This tray holds the flight battery of a toy quadcopter and is pushed in and out by a child's thumb. Datum: craft centre, z up, nose toward −y.

- Cell: 18 × 31.5 × 6 mm; it may come 0.5 mm wider and swell by a tenth in thickness.
- Socket centred at x 5, z −7.7: body 6.2 × 3.2 × 2.7 deep; its nose, 5 × 2.2, points aft. Two leads, 0.8 mm thick, at x 3.6 and 6.4 join it to the cell.
- The plug's mouth is at y = 16.9; plugging must not load the cell.
- Lid: closes the tray at z = −6.05, 22.4 wide, y −21.4 to 16.8; joined for good. Two pilots at its front reach 0.5 mm down into the tray, at x ±6.75 to ±9.15, y −20.25 to −19.35. A slot for the craft's catch goes through it at x −3 to 0.6, y 12.57 to 15.3.
- Rails: lips at x = ±10.5, front ends at y = −17.5, z −7.15 to −8.1. They must stop the pack at 15 N before it meets the plug, and refuse it turned round.
- Nothing may hang below z = −15.
- 60,000 a year.

Black ABS welds well to a lid of the same material and moulds cleanly at 1.05 mm. The tray is 20.8 mm wide, 0.1 mm clear of each rail lip. It leaves the cell 0.5 mm of extra width and, under a lid without front pilots, 0.6 mm of height for swelling. The pilots would leave 6.1 mm of height over the front 0.65 mm of the cell, 0.5 mm too little for a swollen one, and would press on its pouch. The lid's designer is asked to take both front pilots off; the welding nest then guides the lid's front by its edges.

A bulkhead behind the cell takes the plug's push, and the rear wall takes its pull, so the socket sits between them and the cell is left alone. Slots in the bulkhead pass the two leads, and an open notch lets the socket drop in from above.

Lugs 0.8 mm proud at the nose end at y = −17.3, 0.2 mm past the rails' front ends. So they stop the pack 0.2 mm nearer the nose than it is drawn, while the tail still has 0.3 mm to the plug. Turned round, the pack is stopped by them at the mouth.

The lugs need that lead of 0.3 mm over the plug. The tray from lug to tail and the craft from rail to plug are each 34 mm of moulding, good for about ±0.1 mm, and the plug has 0.05 mm of play: 0.25 mm in all, which leaves 0.05 mm at the worst sizes. Lugs that end at y = −17.55, just short of the rails, would lead by only 0.05 mm, and the plug might take the push. As the pack rests nearer the nose, the lid's designer is also asked to move the catch slot 0.25 mm aft, to y 12.82 to 15.55; where it is listed above, the catch would have no play to fall into it. The model below leaves out the lid.

Four ribs, 0.5 mm high, give the thumb a hold. A side pin forms the 1.6 mm vent in the front wall.

The model, in build123d:

```python
"""Battery case. A bulkhead parts the cell from the socket, and takes the push of the plug; the rear wall takes its pull."""

from build123d import *

BELLY_Z = -4.9
RAILS = [(-17.5, -3, 3, 1), (0, 14, 1.5, 0.4)]
PACK_W, PACK_FRONT, PACK_REAR, PACK_BOTTOM, PACK_TOP, PACK_WALL = 20.8, -21.4, 16.8, -13.7, BELLY_Z - 0.1, 1.05
LID_W, LID_Z, PACK_FLOOR, PACK_DRAFT = 22.4, PACK_TOP - PACK_WALL, PACK_BOTTOM + PACK_WALL, 0.6
PACK_VENT_D, PACK_VENT_Z = 1.6, -8
KEY_LUG_REACH = 0.2  # past the rails' front ends: the lugs stop the pack so much nearer the nose than drawn, 0.3 before its tail meets the plug
KEY_LUG_Y, KEY_LUG_H = (-20.2, RAILS[0][0] + KEY_LUG_REACH), 2.4  # lugs at the nose: the pack's stop when it is home, and they don't enter the rails if it is turned round
GRIP_Y, GRIP_W, GRIP_H = (-18, -15.5, -13, -10.5), 14, 0.5  # ribs under the nose for the thumb
CELL_SIZE, CELL_END_PLAY = (18, 31.5, 6), 0.35  # its room takes a cell 0.5 wider, and one swollen by a tenth, under a lid without front pilots
CELL_FRONT = PACK_FRONT + PACK_WALL + CELL_END_PLAY
BULKHEAD_Y = CELL_FRONT + CELL_SIZE[1] + CELL_END_PLAY
POLE_X = 5
POLE_Z = -7.7
POLE_PITCH = 2.8
PIN_D = 1
HOUSING_W, HOUSING_H, HOUSING_PLAY = 6.2, 3.2, 0.1
NOSE_W = 5
NOSE_H = 2.2
SOCKET_L = 2.7
SOCKET_Y = PACK_REAR - PACK_WALL - 0.05
POLES = [POLE_X + POLE_PITCH / 2, POLE_X - POLE_PITCH / 2]  # plus and minus


def outline(corners, radius=0.0, inset=0.0):
    """A sketch through the corners, drawn in by inset and then rounded."""
    area = sum(a[0] * b[1] - a[1] * b[0] for a, b in zip(corners, [*corners[1:], corners[0]]))
    with BuildSketch() as sketch:
        Polygon(*(corners if area > 0 else corners[::-1]), align=None)
        if inset:
            offset(amount=-inset, kind=Kind.INTERSECTION)
        if radius:
            fillet(sketch.vertices(), radius)
    return sketch.sketch


def block(x0, x1, y0, y1, z0, z1):
    return Solid.make_box(abs(x1 - x0), abs(y1 - y0), abs(z1 - z0), Plane((min(x0, x1), min(y0, y1), min(z0, z1))))


def prism(sketch, z0, z1, draft=0.0):
    """The sketch drawn from z0 to z1, narrowing by the draft."""
    with BuildPart() as solid:
        extrude(sketch, amount=abs(z1 - z0), taper=draft)
        if solid.part.center().Z * (z1 - z0) < 0:
            mirror(about=Plane.XY, mode=Mode.REPLACE)
    return Pos(0, 0, z0) * solid.part


def oblong(width, depth, radius=0.0, at=(0, 0)):
    x, y = at
    return outline([(x - width / 2, y - depth / 2), (x + width / 2, y - depth / 2), (x + width / 2, y + depth / 2), (x - width / 2, y + depth / 2)], radius)


def across(plane, corners, half, radius=0.0):
    """A profile in the plane, drawn by half to each side of it."""
    with BuildPart() as solid:
        extrude(plane * outline(corners, radius), amount=half, both=True)
    return solid.part


def rail_bar(corners, x0, x1):
    """A profile in y and z, drawn from x0 to x1 on both sides of the battery."""
    return [Pos(way * (x0 + x1) / 2, 0) * across(Plane.YZ, corners, (x1 - x0) / 2) for way in (1, -1)]


def pack_plan(inset=0.0, width=PACK_W):
    return oblong(width - 2 * inset, PACK_REAR - PACK_FRONT - 2 * inset, max(1.2 - inset, 0.3), (0, (PACK_FRONT + PACK_REAR) / 2))


def socket_notch():
    half = NOSE_W / 2 + 0.05
    return block(POLE_X - half, POLE_X + half, SOCKET_Y - 1, PACK_REAR + 1, POLE_Z - NOSE_H / 2 - 0.05, LID_Z)


wall, cheek, seat = BULKHEAD_Y + PACK_WALL, POLE_X - HOUSING_W / 2 - HOUSING_PLAY, POLE_Z - HOUSING_H / 2 - 0.05
with BuildPart() as case:
    add(prism(pack_plan(), LID_Z, PACK_BOTTOM, PACK_DRAFT))
    fillet(case.edges().group_by(Axis.Z)[0], 0.7)
    add(prism(pack_plan(PACK_WALL), LID_Z, PACK_FLOOR, PACK_DRAFT), mode=Mode.SUBTRACT)
    # bulkhead, cheek and seat
    add(prism(oblong(PACK_W - PACK_WALL, PACK_WALL, at=(0, wall - PACK_WALL / 2)), LID_Z, PACK_FLOOR, -PACK_DRAFT))
    add(prism(oblong(PACK_WALL, SOCKET_L + PACK_WALL, at=(cheek - PACK_WALL / 2, SOCKET_Y - SOCKET_L / 2)), LID_Z, PACK_FLOOR, -PACK_DRAFT))
    add(prism(oblong(PACK_WALL, SOCKET_L + PACK_WALL, at=(POLE_X, SOCKET_Y - SOCKET_L / 2)), seat, PACK_FLOOR, -PACK_DRAFT))
    add([socket_notch(), *(block(x - PIN_D / 2, x + PIN_D / 2, BULKHEAD_Y - 0.2, wall + 0.2, POLE_Z - PIN_D / 2, LID_Z) for x in POLES)], mode=Mode.SUBTRACT)
    add(rail_bar([(KEY_LUG_Y[0], LID_Z), (KEY_LUG_Y[0], LID_Z - KEY_LUG_H), (KEY_LUG_Y[1], LID_Z - KEY_LUG_H), (KEY_LUG_Y[1], LID_Z)], PACK_W / 2 - 0.2, LID_W / 2))
    with Locations(*[(0, y) for y in GRIP_Y]):
        add(prism(oblong(GRIP_W, 1.1), PACK_BOTTOM, PACK_BOTTOM - GRIP_H, 25))
    with Locations(Plane.XZ.offset(-PACK_FRONT)):
        with Locations((0, PACK_VENT_Z)):
            Cylinder(PACK_VENT_D / 2, 3, mode=Mode.SUBTRACT)

result = case.part
```
